- The body of a small steadied camera under a drone's nose; it tilts 90° up and down.
- Datum: the pitch motor's mounting face and its axis. Forward is where the lens looks.
- Motor: 34 mm diameter, three M2.5 screws on a 20 mm circle, put in from the camera's side. Leads come through an 8 mm hole on the axis.
- Camera module: 42 × 28 × 34 mm, 90 g, with a 24 mm lens. Its lens axis crosses the pitch axis 29 mm from the datum face.
- Window: glass, 32 mm diameter, 2 mm thick.
- Lid: flat, closing the side away from the motor, 54 mm from the datum face.
- Room: behind the axis, the carrying arm and its leads leave 38.8 mm.
- The motor is rated at 0.05 N m, so the head must nearly balance.
- Spray and sun; 120 a year.

The housing is a light box with a round back, so that it can tilt close to the arm behind it. I sinter it in PA12, which forms the seats, bosses and lens rim together, and paint it black.

The back has a 30 mm radius and a snout extends forward. Lens, window and snout bring the weight ahead of the round part's centre, so the pitch axis lies 8 mm ahead of it. The back then reaches 38 mm behind the axis, inside the 38.8 mm available. Balance is to be checked with the module fitted.

The walls are 2 mm thick, and the floor on the motor 3 mm for its screws. Two ledges, 9 mm high, lift the module clear of the screw heads and set its lens at 29 mm.

A projecting rim holds the window in a 32.2 mm recess, 1 mm behind its edge. Two bosses inside take the lid's screws. Both stand 17 mm behind the axis, which leaves the lid's front free for 53 mm; a dry joint would let spray in there, and so would an open lead hole. I therefore set the lid on an unbroken bead of neutral-cure silicone along the 2 mm wall, which also holds its front, with a ring of it on each boss round the screw, whose hole opens inside that bead. The window is bedded in the same silicone. The 8 mm lead hole is filled round the leads before the module covers it, with enough lead left inside to plug the module in. The filling goes through the floor's 3 mm only, so that the leads can still twist in the motor's shaft. To reach the module later, the lid's bead is cut with a thin blade and then laid anew.

CAD program (build123d, mm):

```python
"""Camera housing. The origin is the centre of the round back, on the motor's mounting face; the pitch axis stands at x = 8.
x points forward, y up and z away from the motor."""

import math
from build123d import *

GIMBAL_PCD = 20
GIMBAL_BORE = 8
ARM_T = 3
PITCH_AHEAD = 8
CAMERA_R, CAMERA_W, CAMERA_LID, SNOUT, LENS_D, LID_SCREWS = 30, 54, 4, (44, 48), 32, ((-9, 23), (-9, -23))
SMALL = (2.2, 6.5, 1.7, 2.5)
BASE = (Align.CENTER, Align.CENTER, Align.MIN)


def pin(place, d, z0, z1):
    """A cylinder along the z of a place."""
    return place * Solid.make_cylinder(d / 2, z1 - z0, Plane((0, 0, z0)))


def ring(d, count, start=0):
    return [Pos(d / 2 * math.cos(a), d / 2 * math.sin(a)) for a in (math.radians(start + 360 * k / count) for k in range(count))]


ALONG_X = Rot(0, 90, 0)
ROTOR_HOLES = ring(GIMBAL_PCD, 3, 60)


def camera_outline(inset):
    with BuildSketch() as outline:
        Circle(CAMERA_R - inset)
        with Locations((SNOUT[0] / 2 - inset, 0)):
            RectangleRounded(SNOUT[0], SNOUT[1] - 2 * inset, 9 - inset)
    return outline.sketch


LENS = Pos(SNOUT[0], 0, (CAMERA_W + CAMERA_LID) / 2) * ALONG_X

axis = Pos(PITCH_AHEAD, 0)
with BuildPart() as housing:
    extrude(camera_outline(0), amount=CAMERA_W)
    chamfer(housing.edges().group_by(Axis.Z)[0], 2.5)
    add(pin(LENS, LENS_D + 6, -6, 5))
    with BuildSketch(Plane.XY.offset(ARM_T)):
        add(camera_outline(2))
        with Locations(*LID_SCREWS):
            Rectangle(6, 10, mode=Mode.SUBTRACT)
    extrude(amount=CAMERA_W, mode=Mode.SUBTRACT)  # the lid is set in silicone on the wall and bosses that this leaves
    with Locations((-16, 0, ARM_T), (20, 0, ARM_T)):  # seats for the module
        Box(3, 30, 9, align=BASE)
    add([pin(LENS, LENS_D - 4, -5, 6), pin(LENS, LENS_D + 0.2, 2, 6), pin(axis, GIMBAL_BORE, -1, 4), *(pin(axis * p, 2.9, -1, 4) for p in ROTOR_HOLES)], mode=Mode.SUBTRACT)
    add([pin(Pos(*p, CAMERA_W), SMALL[2], -7, 1) for p in LID_SCREWS], mode=Mode.SUBTRACT)

result = housing.part
```
